A desktop router's gantry runs front to back on two side members. Design that member; 4,000 are needed a year.

Datum: the axis of a 10 mm lead screw that runs along the member.
- A carriage 120 mm long must travel 308 mm. Its end stops take 72 mm more.
- Its wheels run above and below the member, with axes 51 mm from the datum's height. Each has two rims, 25 mm across with 45° bevels, 20 mm apart: one in line with the screw, one 20 mm outboard.
- The screw's nut sits in a block 32 mm high, reaching 8.5 mm outboard of the screw and open to the inboard side.
- A plate closes each end. Its four 5.5 mm holes lie 20 mm outboard at ±10 mm height, and at 0 mm outboard at ±30 mm.
- Load: about 100 N down from the carriage, 190 N along the screw, 400 N at stall.
- Indoors, with dust and drips.

The member has to be beam, wheel track and screw housing at once. A 40 × 80 mm C-channel profile in 6063-T6 does all three, so no separate rail has to be bought and aligned.

Its slots are 20 mm apart, which matches the wheel rims, and their 8.8 mm mouths are bevelled at 45° like the wheels. The channel is 40 mm wide and 20 mm deep. The 32 mm nut block clears its sides by 4 mm and its floor by 1.5 mm.

Length is 308 of travel + 120 of carriage + 72 of stops = 500 mm. The bar is sawn, then milled to length, since the end faces locate the plates that carry the screw.

The end plates' holes fall on the profile's own 4.2 mm core holes. These are tapped M5, 16 mm deep, so the ends need no cross-drilling. The bar is anodised against wear and drips.

The model, in CadQuery:

```python
"""Y rail."""

import cadquery as cq

CELL, CELL_R, CORE_HOLE = 20, 1.5, 4.2
SLOT_MOUTH, SLOT_GAP, SLOT_WIDE, SLOT_LIP, SLOT_DEEP, WEB = 8.8, 6.2, 11, 1.6, 6, 1.7
SLOT_PITCHES = (-30, -10, 10, 30)
CHANNEL_CELLS = (*[(-CELL, v) for v in SLOT_PITCHES], (0, -30), (0, 30))  # about the lead screw
RAIL_SCREWS = ((-CELL, -10), (-CELL, 10), (0, -30), (0, 30))
END_TAP = 16
Y_RAIL_L = 500

# x, y of the cell and the angle of its side, from +y
SLOTS = (
    *[(-CELL, v, 90) for v in SLOT_PITCHES],
    (-CELL, -10, 270), (-CELL, 10, 270),
    (-CELL, 30, 0), (0, 30, 0), (0, 30, 270), (0, 30, 180),
    (-CELL, -30, 180), (0, -30, 180), (0, -30, 270), (0, -30, 0),
)
VOIDS = ((-CELL, -30, 0), (-CELL, -10, 0), (-CELL, 10, 0), (-CELL, -30, 270), (-CELL, 30, 270))

face, floor, slant = CELL / 2, CELL / 2 - SLOT_DEEP, 1.2
slot = [(SLOT_MOUTH / 2, face), (SLOT_GAP / 2, face - (SLOT_MOUTH - SLOT_GAP) / 2), (SLOT_GAP / 2, face - SLOT_LIP),
        (SLOT_WIDE / 2, face - SLOT_LIP), (SLOT_WIDE / 2, SLOT_WIDE / 2 + slant), (floor - slant, floor)]
neck = face - SLOT_WIDE / 2 - WEB
void = [(floor - slant, floor), (face - neck - slant, face - neck), (face - WEB, face - neck)]
void += [(x, CELL - y) for x, y in reversed(void)]

length = Y_RAIL_L

bar = (
    cq.Workplane("XY")
    .polyline([(-30, -40), (10, -40), (10, -20), (-10, -20), (-10, 20), (10, 20), (10, 40), (-30, 40)])
    .close()
    .extrude(length / 2, both=True)
    .edges("|Z")
    .fillet(CELL_R)
)

for half, places in ((slot, SLOTS), (void, VOIDS)):
    groove = (
        cq.Workplane("XY")
        .polyline([(-u, v) for u, v in half] + half[::-1])
        .close()
        .extrude(length / 2, both=True)
    )
    for x, y, angle in places:
        bar = bar.cut(groove.rotate((0, 0, 0), (0, 0, 1), angle).translate((x, y, 0)))

# webs into the channel's corners
for side in (-1, 1):
    web = cq.Workplane("XY").box(12, WEB, length)
    bar = bar.union(web.rotate((0, 0, 0), (0, 0, 1), -45 * side).translate((-14.5, side * 24.5, 0)))

bar = bar.cut(
    cq.Workplane("XY").pushPoints(CHANNEL_CELLS).circle(CORE_HOLE / 2).extrude(length / 2, both=True)
)

for bottom in (-length / 2, length / 2 - END_TAP):
    bar = bar.cut(
        cq.Workplane("XY").workplane(offset=bottom).pushPoints(RAIL_SCREWS).circle(2.5).extrude(END_TAP)
    )

result = bar
```
